A cable of 4 to 6 mm enters a small plug through a threaded barrel. This part squeezes a rubber grommet onto the cable, to hold it and keep water out.

Depths are from the barrel's mouth.
- Barrel: 15 mm outside, with a female PG7 thread, 12.5 x 1.27 mm, 8.6 mm deep.
- Inside lies the grommet, 3.5 mm long, and on it a steel washer 11 mm across with a 7 mm hole. Before squeezing, the washer's face is 7.2 mm deep.
- Tightened with a small spanner, and it should not stand out beyond the barrel's diameter.
- The cable may bend where it leaves.
- 0 to 50 °C, IP65, electrically insulating.

The thread has to reach the washer and then go further. I make the stem 8.4 mm long. Its last 0.4 mm flares under the head and closes on the barrel's mouth, so the nut can press the grommet by about 0.8 mm before it stops. The flare widens at 45° to 13.3 mm, which is 0.2 mm a side beyond the head's flats. Kept within the flats it would be steeper, and would wedge into the barrel.

PA6 insulates, and is tough enough for a coarse thread that is tightened by spanner. Two jaws in the mould form the male thread, so nothing needs unscrewing.

The hole is 7 mm at the washer, clear of the thickest cable, and widens to 8 mm at the outer end, which eases the bend and gives the core pin its draft. The hole's outer edge has a 1 mm radius, because a bent cable would chafe on a sharp one. The head is a hexagon 12.9 mm across flats and 5 mm high, for a 13 mm spanner. Its corners are rounded off at 14.4 mm, inside the 15 mm barrel, and the spanner catches them by 0.7 mm a side. Flats of 13.4 mm would leave more plastic but suit no standard spanner: a 13 mm one won't go on, and a 14 mm one catches the rounded corners by only 0.2 mm a side and will slip.

The model, in build123d:

```python
"""Gland nut."""

from build123d import *

PG_D = 12.5
CABLE_HOLE = 7
GLAND_NUT_AF, GLAND_NUT_CORNER, GLAND_NUT_HEAD, GLAND_NUT_STEM = 12.9, 14.4, 5, 8.4  # for a 13 mm spanner
UP = (Align.CENTER, Align.CENTER, Align.MIN)
DOWN = (Align.CENTER, Align.CENTER, Align.MAX)
CUT = Mode.SUBTRACT

top = GLAND_NUT_STEM + GLAND_NUT_HEAD
with BuildPart() as p:
    with BuildSketch(Plane.XY.offset(GLAND_NUT_STEM)):
        RegularPolygon(GLAND_NUT_AF / 2, 6, major_radius=False)
        Circle(GLAND_NUT_CORNER / 2, mode=Mode.INTERSECT)
    extrude(amount=GLAND_NUT_HEAD, taper=1)
    chamfer(p.faces().sort_by(Axis.Z)[-1].edges(), 0.3)
    Cylinder(PG_D / 2, GLAND_NUT_STEM, align=UP)
    chamfer(p.edges().sort_by(Axis.Z)[0], 0.6)
    with Locations((0, 0, GLAND_NUT_STEM)):
        Cone(PG_D / 2, PG_D / 2 + 0.4, 0.4, align=DOWN)  # stops on the barrel's mouth
    Cone(CABLE_HOLE / 2, CABLE_HOLE / 2 + 0.5, top, align=UP, mode=CUT)
    fillet(p.faces().sort_by(Axis.Z)[-1].inner_wires()[0].edges(), 1)  # the cable bends over this edge

result = p.part
```
